Four of these are needed a year. Each gives the open end of a steel frame tube a thread, so that a side frame can be bolted on and taken off again for chain work.

- Tube: 20 mm square outside, 17 mm square bore with 1.5 mm inside corners, mild steel.
- The side frame is a 4 mm plate that bears on the tube's end face. Nothing may stand out beyond that face.
- Bolt: M10 × 20 on the tube's axis, with a 2 mm washer under its head, tightened to 25 N m.
- The part must stay in the tube when the bolt is out, and must not turn with it.
- Service is outdoors, under paint.

At 25 N m an M10 bolt pulls about 25 ÷ (0.2 × 0.010) = 12.5 kN, so the thread needs real depth and the plug a sound weld. I cut it by laser from 10 mm S235, the same steel as the tube.

It is 16.8 mm square, which leaves 0.1 mm a side in the bore, and its 2 mm corners clear the tube's 1.5 mm ones. The square shape also stops it turning.

The plug sits 4 mm inside the tube so that the weld stays below the end face. Washer, plate and recess use 10 mm of the bolt, and the other 10 mm fills the thread. The M10 hole is drilled and tapped after welding, when heat can no longer distort it.

CAD program (FreeCAD, mm):

```python
"""Tube plug."""

import FreeCAD as App
import Part
from FreeCAD import Vector

PLUG_T = 10
PLUG_W = 16.8

thickness = PLUG_T
holes = [(0, 0, 10)]

piece = Part.makeBox(PLUG_W, PLUG_W, thickness, Vector(-PLUG_W / 2, -PLUG_W / 2, 0))
corners = [e for e in piece.Edges if e.BoundBox.ZLength > thickness / 2]
piece = piece.makeFillet(2, corners)

for u, v, d in holes:
    piece = piece.cut(Part.makeCylinder(d / 2, thickness + 2, Vector(u, v, -1)))

result = piece
Part.show(result)
```
